- Lifts one corner of a 33 g indoor quadcopter: 8 g in hover, 16 g or more at full throttle.
- Turns anticlockwise seen from above, at 45,000 rpm under load; the motor's free speed is 66,900 rpm at 3.8 V.
- Datum: the motor's top face, on the shaft's axis. A plain 0.8 mm steel shaft stands 5 mm out of it and gives 1 mN m, 2.4 at stall. The user must be able to push the propeller on and pull it off.
- Duct around it: 16.2 mm radius at its foot, opening from 1.4 mm above the datum to 17.5 mm at 4.3 mm.
- Spokes below: tops 0.3 mm under the datum.
- A fixed rim overhangs the duct's edge 5.1 mm above the datum.
- Hits furniture and fingers often.
- 60,000 a year.

Speed and knocks call for a light, tough blade. PA6 fills 0.6 mm in our moulds, and the edges run out to 0.15 mm. At 66,900 rpm the pull at the blade's root is ½ · 1130 · 7006² · (0.0155² - 0.0034²), about 6 MPa, which is low for nylon.

Three blades make a 31 mm disc and leave about 0.9 mm to the duct at the closest point. They are widest at 6.5 mm radius. The angle falls from about 42 degrees near the hub to about 22 at the tip, because the tip moves faster through the same air.

The hub takes 4.5 mm of shaft. Its bore is 0.84 mm, narrowed by three flats that touch a 0.72 mm circle, so the shaft crushes only three narrow strips. That grips, yet it can be pushed on by hand. A short cone leads the shaft in.

The hub is hollow around a 2.4 mm boss, which saves weight. The hollow ends 6.2 mm above the hub's underside and the dome at 7, and the hollow's top slopes with the dome, under 0.8 to 0.9 mm of skin. A dome of 9.5 mm would leave a solid lump, 3.3 mm thick and 5 mm over the shaft's end, against 0.8 mm in the skirt: it would be likely to sink or hold voids. The 2.5 mm left over the shaft lies right under the gate, which can pack it. The flat on its tip takes the gate.

The model, in FreeCAD:

```python
"""Propeller CCW. z = 0 is the hub's underside, 0.5 mm above the motor's top face; MOTOR_Z and PROP_Z count from the craft's feet."""

import math
import FreeCAD as App
import Part
from FreeCAD import Vector

DRAFT = math.tan(math.radians(1))
MOTOR_L = 16
SHAFT_D, SHAFT_OUT = 0.8, 5
FOOT_T = 1.2
MOTOR_Z = FOOT_T + MOTOR_L
PROP_D, BLADES = 31, 3
PROP_Z = MOTOR_Z + 0.5
HUB_R, HUB_WAIST, HUB_SIDE = 3.4, 2.6, 4.8
HUB_DOME = [(3.1, 5.9), (2.65, 6.5), (1.4, 7)]  # low, to leave no lump over the hollow; the flat at its tip is the gate's mark
HUB_WALL, HUB_BOSS_D, HUB_ROOM = 0.8, 2.4, 6.2
HUB_BORE, HUB_FLATS = SHAFT_D + 0.04, SHAFT_D - 0.08  # the shaft crushes three flats in the bore
BLADE_EDGE, BLADE_CAMBER = 0.15, 0.05
BLADE_T = 0.6  # in nylon, as thin as the melt fills, where ABS would need 0.9 and polycarbonate 1
BLADE = [
    (1.5, (-1.4, 0.6), (1.9, 4.2)),
    (3.5, (-1.4, 0.7), (2.9, 4.6)),
    (6.5, (-1.4, 1), (3.8, 4.9)),
    (9.5, (-1.5, 1.3), (3.5, 4.5)),
    (12.5, (-1.6, 1.6), (2.8, 3.9)),
    (16, (-1.7, 2), (1.7, 3.3)),
]
ORIGIN, AXIS = Vector(0, 0, 0), Vector(0, 0, 1)


def spline(points, **tangents):
    curve = Part.BSplineCurve()
    curve.interpolate(Points=points, **tangents)
    return curve.toShape()


def camber_point(row, t, lift=0.0):
    """A point of a blade's section, t of the way from the trailing to the leading edge and lift above its mean line."""
    r, trail, lead = row
    start, chord = Vector(r, *trail), Vector(r, *lead) - Vector(r, *trail)
    up = Vector(0, -chord.z, chord.y).normalize()
    return start + chord * t + up * (4 * BLADE_CAMBER * chord.Length * t * (1 - t) + lift)


def blade_section(row):
    """A cambered section that runs out to a fine edge on both sides."""
    edge = Vector(0, 0, BLADE_EDGE / 2)
    trail, lead = camber_point(row, 0), camber_point(row, 1)
    top, bottom = [
        spline([trail + edge * s] + [camber_point(row, t, s * BLADE_T / 2) for t in (0.25, 0.5, 0.75)] + [lead + edge * s])
        for s in (1, -1)
    ]
    lead_edge = Part.LineSegment(lead + edge, lead - edge).toShape()
    trail_edge = Part.LineSegment(trail - edge, trail + edge).toShape()
    return Part.Wire([top, lead_edge, bottom, trail_edge])


def hub_body():
    shoulder = (HUB_R - DRAFT * (HUB_SIDE - HUB_WAIST), HUB_SIDE)
    outline = [HUB_DOME[-1], (0, HUB_DOME[-1][1]), (0, 0), (HUB_R - DRAFT * HUB_WAIST, 0), (HUB_R, HUB_WAIST), shoulder]
    sides = Part.makePolygon([Vector(x, 0, z) for x, z in outline])
    dome = spline(
        [Vector(x, 0, z) for x, z in [shoulder] + HUB_DOME],
        InitialTangent=Vector(-DRAFT, 0, 1),
        FinalTangent=Vector(-1, 0, 0.2),
    )
    return Part.Face(Part.Wire(sides.Edges + [dome])).revolve(ORIGIN, AXIS, 360)


def bore_profile():
    """A circle with three flats."""
    radius = HUB_BORE / 2
    half = math.pi / 3 - math.acos(HUB_FLATS / HUB_BORE)  # half the angle of each arc between the flats

    def at(angle):
        return Vector(radius * math.cos(angle), radius * math.sin(angle), 0)

    edges = []
    for i in range(3):
        middle = i * 2 * math.pi / 3
        following = middle + 2 * math.pi / 3
        edges.append(Part.Arc(at(middle - half), at(middle), at(middle + half)).toShape())
        edges.append(Part.LineSegment(at(middle + half), at(following - half)).toShape())
    return Part.Face(Part.Wire(edges))


def hub_rooms():
    """The hollow under the dome, whose top slopes with it to keep the skin even, and the bore for the motor's shaft."""
    skirt, boss, depth = HUB_R - HUB_WALL, HUB_BOSS_D / 2, MOTOR_Z + SHAFT_OUT - PROP_Z
    outline = [(boss, 0), (skirt, 0), (skirt - DRAFT * HUB_SIDE, HUB_SIDE), (skirt - 0.35, HUB_ROOM - 0.5), (boss + DRAFT * HUB_ROOM, HUB_ROOM)]
    profile = Part.makePolygon([Vector(x, 0, z) for x, z in outline + outline[:1]])
    hollow = Part.Face(profile).revolve(ORIGIN, AXIS, 360)
    bore = bore_profile().extrude(Vector(0, 0, depth))
    lead_in = Part.makeCone(HUB_BORE / 2 + 0.15, HUB_FLATS / 2 - 0.05, 0.5)  # lead-in
    return [hollow, bore, lead_in]


def make_propeller_ccw():
    blade = Part.makeLoft([blade_section(row) for row in BLADE], True, False, False, 8)
    # the cylinder's seam is turned away from the blade's tip
    disc = Part.makeCylinder(PROP_D / 2, 20, Vector(0, 0, -10)).rotated(ORIGIN, AXIS, 180)
    blade = blade.common(disc)
    blades = [blade.rotated(ORIGIN, AXIS, i * 360 / BLADES) for i in range(BLADES)]
    propeller = hub_body().multiFuse(blades).removeSplitter()
    return propeller.cut(hub_rooms()).removeSplitter()


result = make_propeller_ccw()
Part.show(result)
```
